- Job: hold a tubular key on the back of a server bezel during shipping, without rattle; a hand slides it out.
- Key: barrel 7.4 mm diameter and 12 long; flat bow 18 long, 13 wide, 2 thick, with a 4 mm eye centred 4 mm from its end.
- Mounts on two sleeves, 5.4 mm diameter, 1.6 high and 70 apart, under screws with 6.9 mm flanges. The sleeves carry the clamp load.
- Heights from the sleeves' centres, x from the left one: a window sill ends 9.5 above. Above that, only the space behind two struts is hidden, each 11 wide, centred at x -5.5 and +80.5.
- The struts lean back 35° from upright. Level with the sill's top, their rear faces are 8.3 in front of the sleeves' feet.
- Each sleeve stands on an ear 12 wide, which reaches 7 above the sleeve's centre and runs forward to the sill.
- Nobody looking down through the window at 30° should see the key.
- A rib 2.2 mm in front of the sleeves' feet runs along their centre line. Drives start 14.8 behind the feet.
- Indoors beside a server: UL 94 V-0.
- 100,000 a year.

The holder needs a springy clip and carries no real load, so it is one moulding in V-0 PC-ABS with a 1.6 mm base.

The bow slides flat under two lips, which lap its edges by 1.2 mm. Windows in the base under the lips let the mould form them without slides. The barrel is thicker than the bow, so it sinks into a slot, made long enough for it to slide along.

A leaf 5.5 mm wide is cut free in the base, with a 0.9 mm pip that snaps into the key's eye. The bow pushes the pip down 0.7 mm. With 14 mm from pip to root that strains the leaf 3 × 1.6 × 0.7 / (2 × 14²) = 0.9%, which PC-ABS stands. The pip is a little too wide for the eye, so it keeps pressing the bow against the lips and stops the rattle.

A shelf along the top edge reaches forward under the window and hides the key from above. One sleeve hole is round and the other slotted.

The model, in FreeCAD:

```python
"""Key holder. Sits on two sleeves, under the screws' flanges. The key's bow slides in under two lips, and a pip on a leaf snaps into its eye.

Seen from the bezel's front, x runs right, y back and z up. The left sleeve's foot is centred at (-132, 15.2, 13.5).
"""

import FreeCAD as App
import Part
from FreeCAD import Vector
from math import cos, radians, sqrt, tan

LENGTH = 450
HEIGHT = 41
DEPTH = 29
CREASE_Z, LEAN = 17, 35  # above the crease the face leans back
ROOT_R = 0.4
DRAFT = 1
PLAY = 0.15
COATED_PLAY = 0.2
BOSS_XS = (-132, -62, 62, 132)
BOSS_Z = 13.5
BOSS_Y = 13
STRUT_T = 2.2
SILL_Z = 23
EAR_T = 2.2
SLEEVE_D = 5.4
SLACK = 0.5
SHELF_T, SHELF_Y, SHELF_R, SHELF_ENDS = 2, 10.3, 4, ((-139, 27), (-53, 34))
PLASTIC_T, HOLDER_Z = 1.6, 4
KEY_X = -110
KEY_Z = 13
KEY_D = 7.4
KEY_L = 30
BARREL_L = 12
BOW_W = 13
BOW_T = 2
EYE_IN = 4
CLIP_L, CLIP_T, CLIP_LAP, LEAF_L, LEAF_W, LEAF_GAP, PIP_D, PIP_H = 8, 1.2, 1.2, 14, 5.5, 1, 4.8, 0.9
HALF = LENGTH / 2
SLOPE = tan(radians(LEAN))
HOLDER_Y, HOLDER_BACK = BOSS_Y + EAR_T, BOSS_Y + EAR_T + PLASTIC_T
EYE_X, KEY_Y = KEY_X + KEY_L - EYE_IN, HOLDER_BACK + COATED_PLAY + BOW_T / 2

(x0, z0), (x1, z1), t, top = *SHELF_ENDS, SHELF_T, SILL_Z - 2 * PLAY
through = Vector(0, -PLASTIC_T, 0)  # from the plate's back to its front


def rounded(y, corners):
    """Closed wire at depth y through square corners, each given as x, z and radius."""
    points = [Vector(x, y, z) for x, z, _ in corners]
    ends = []
    for i, (_, _, radius) in enumerate(corners):
        corner, following = points[i], points[(i + 1) % len(points)]
        before = corner + (points[i - 1] - corner).normalize() * radius
        after = corner + (following - corner).normalize() * radius
        ends.append((before, after))
    edges = []
    for i, (before, after) in enumerate(ends):
        edges.append(Part.LineSegment(ends[i - 1][1], before).toShape())
        if corners[i][2] > 0:
            middle = points[i] + (before + after - points[i] * 2) * (1 - sqrt(0.5))
            edges.append(Part.Arc(before, middle, after).toShape())
    return Part.Wire(edges)


def outline(y, floor, left_r, right_r, inset=0):
    """Front view at depth y, from the floor up to the shelf's top and its two raised ends."""
    left, right, low, high = x0 + inset, x1 + t - inset, floor + inset, top - inset
    inner_left, inner_right = x0 + t - inset, x1 + inset
    return rounded(
        y,
        [
            (right, low, right_r - inset),
            (right, z1 - inset, 0),
            (inner_right, z1 - inset, 0),
            (inner_right, high, SHELF_R + inset),
            (inner_left, high, 1 + inset),
            (inner_left, z0 - inset, 0),
            (left, z0 - inset, 0),
            (left, low, left_r - inset),
        ],
    )


def patch(left, right, low, high, radius):
    """A block as thick as the plate, with rounded corners."""
    corners = [(right, low, radius), (right, high, radius), (left, high, radius), (left, low, radius)]
    return Part.Face(rounded(HOLDER_BACK, corners)).extrude(through)


def rectangle(x, y, z, width, height):
    """Closed wire at depth y, centred at x and z."""
    left, right, low, high = x - width / 2, x + width / 2, z - height / 2, z + height / 2
    return Part.makePolygon(
        [Vector(left, y, low), Vector(right, y, low), Vector(right, y, high), Vector(left, y, high), Vector(left, y, low)]
    )


def pull(view, y0, y1, draft):
    """Extrudes a rectangular front view from depth y0 to y1, narrowing by the draft."""
    x, z, width, height = view
    narrowing = 2 * abs(y1 - y0) * tan(radians(draft))
    return Part.makeLoft(
        [rectangle(x, y0, z, width, height), rectangle(x, y1, z, width - narrowing, height - narrowing)], True, True
    )


def slope_y(z, inset=0):
    return (z - CREASE_Z) * SLOPE + inset / cos(radians(LEAN))


def clip_view(side, inner, outer, grow=0):
    """Front view (centre and size) of a strip beside the stored key's bow, from inner to outer off its edge."""
    return (EYE_X - CLIP_L / 2, KEY_Z + side * (BOW_W / 2 + (inner + outer) / 2), CLIP_L + 2 * grow, outer - inner)


def clip_window(side):
    return clip_view(side, -CLIP_LAP - PLAY, COATED_PLAY, PLAY)


lip_y, tip, half = KEY_Y + BOW_T / 2, EYE_X - LEAF_W / 2, LEAF_W / 2

holder = Part.Face(outline(HOLDER_BACK, HOLDER_Z, t, t)).extrude(through)

# the shelf, drafted towards the front
shelf_z = top - t + 2 * PLAY
shelf = Part.makeLoft(
    [
        outline(HOLDER_Y, shelf_z, 1 + t, SHELF_R + t),
        outline(SHELF_Y, shelf_z, 1 + t, SHELF_R + t, (HOLDER_Y - SHELF_Y) * tan(radians(DRAFT))),
    ],
    True,
    True,
)
holder = holder.fuse(shelf)

# room behind the leaning face
inset = STRUT_T + 2 * PLAY
room = Part.Face(
    Part.makePolygon(
        [
            Vector(-HALF, slope_y(0, inset), 0),
            Vector(-HALF, DEPTH, 0),
            Vector(-HALF, DEPTH, HEIGHT),
            Vector(-HALF, slope_y(HEIGHT, inset), HEIGHT),
            Vector(-HALF, slope_y(0, inset), 0),
        ]
    )
).extrude(Vector(LENGTH, 0, 0))
holder = holder.common(room)

for side in (-1, 1):
    holder = holder.fuse(pull(clip_view(side, -CLIP_LAP, COATED_PLAY + CLIP_T), HOLDER_BACK, lip_y + CLIP_T, DRAFT))
    holder = holder.cut(pull(clip_window(side), lip_y, HOLDER_Y, -DRAFT))

# a slot for the barrel, and one round the leaf
barrel_slot = patch(
    KEY_X - BARREL_L - 1, KEY_X + BARREL_L + 2 * PLAY, KEY_Z - KEY_D / 2 - PLAY, KEY_Z + KEY_D / 2 + PLAY, ROOT_R
)
leaf_slot = patch(
    tip - LEAF_GAP, EYE_X + LEAF_L, KEY_Z - half - LEAF_GAP, KEY_Z + half + LEAF_GAP, ROOT_R
).cut(patch(tip, EYE_X + 2 * LEAF_L, KEY_Z - half, KEY_Z + half, 1))
holder = holder.cut(barrel_slot).cut(leaf_slot)

# drawn 0.2 into the eye's rim, it presses the bow against the lips
pip = Part.makeCone(PIP_D / 2, PIP_D / 2 - PIP_H, PIP_H, Vector(EYE_X, HOLDER_BACK, KEY_Z), Vector(0, 1, 0))
holder = holder.fuse(pip)

# round at the right sleeve, which places the holder; a short slot at the left one
outer_x, inner_x = BOSS_XS[:2]
bolt_d = SLEEVE_D + PLAY
bolt_r = bolt_d / 2
left, right, low, high = outer_x - SLACK / 2, outer_x + SLACK / 2, BOSS_Z - bolt_r, BOSS_Z + bolt_r
slot = Part.Wire(
    [
        Part.LineSegment(Vector(left, HOLDER_BACK, low), Vector(right, HOLDER_BACK, low)).toShape(),
        Part.Arc(
            Vector(right, HOLDER_BACK, low), Vector(right + bolt_r, HOLDER_BACK, BOSS_Z), Vector(right, HOLDER_BACK, high)
        ).toShape(),
        Part.LineSegment(Vector(right, HOLDER_BACK, high), Vector(left, HOLDER_BACK, high)).toShape(),
        Part.Arc(
            Vector(left, HOLDER_BACK, high), Vector(left - bolt_r, HOLDER_BACK, BOSS_Z), Vector(left, HOLDER_BACK, low)
        ).toShape(),
    ]
)
holder = holder.cut(Part.Face(slot).extrude(through))
holder = holder.cut(Part.makeCylinder(bolt_r, PLASTIC_T, Vector(inner_x, HOLDER_BACK, BOSS_Z), Vector(0, -1, 0)))

result = holder
Part.show(result)
```
